Where the crank's shaft leaves a fishing reel's cover, a bearing has to steady it. The shaft wears a hardened sleeve there. Heights are outward from the outer face of a roller clutch that sits in the same tower.

- Sleeve: neck ground to 12.94 mm, passing right through; below it a shoulder 16 mm across at -0.1 mm, which can move outward with the shaft and must be stopped after 0.3 mm.
- Cover: cast aluminium, with a tower 22 mm across that ends at 3.6 mm and widens at its foot to 29 mm, round the clutch. The clutch, 22 mm outside, goes in from within the case.
- A spring that turns with the shaft begins at 4.2 mm.
- Side load up to about 670 N, mostly from the hand on the knob; slow turning.
- Pulling the handle outward must not push the bearing out.
- First place that spray reaches.
- Volume: 30,000 a year.

A pull on the handle pushes this bearing outward, so I hold it by shape as well as by its fit. It goes in from inside, before the clutch, and has a step: 17.04 mm across for 2.4 mm, pressed in a 17 mm seat, then a 15.2 mm nose that passes through a lip of the tower. The step stops against that lip.

The nose lengthens the bearing to 3.4 mm and ends flush with the tower, 0.6 mm below the turning spring. Over 13 x 3.4 mm, 670 N is 15 MPa, fit for greased phosphor bronze at hand speed. The 13 mm bore has 0.06 mm of play before pressing; the press fit closes it by 0.015 to 0.02 mm, which leaves a little over 0.04 mm, still enough for a greased neck.

Its inner face stands 0.2 mm off the clutch and 0.3 mm from the sleeve's shoulder, so it also limits how far the shaft can float. The piece is turned and bored in one chucking, with a chamfer to lead it in, and tinned because it sits in aluminium where the spray comes in.

The part in FreeCAD (millimetres):

```python
"""Sleeve bush. z = 0 is its inner end; its nose passes the tower's lip."""

import FreeCAD as App
import Part
from FreeCAD import Vector

PRESSED = 0.04
TOWER_Z = 27.5
CLUTCH_W = 16
CLUTCH_Z = 7.9
CLUTCH_TOP = CLUTCH_Z + CLUTCH_W
SLEEVE_NECK = 13
SLEEVE_BUSH_D, SLEEVE_BUSH_Z, LIP_D, LIP_Z = 17, CLUTCH_TOP + 0.2, 15.2, 26.5  # the bush stands against a lip of the tower

bore, seat, step, top = SLEEVE_NECK / 2, (SLEEVE_BUSH_D + PRESSED) / 2, LIP_Z - SLEEVE_BUSH_Z, TOWER_Z - SLEEVE_BUSH_Z

points = [(bore, 0), (seat, 0), (seat, step - 0.4), (seat - 0.3, step), (LIP_D / 2, step), (LIP_D / 2, top), (bore, top), (bore, 0)]
profile = Part.Face(Part.makePolygon([Vector(x, 0, z) for x, z in points]))

result = profile.revolve(Vector(0, 0, 0), Vector(0, 0, 1), 360)
Part.show(result)
```
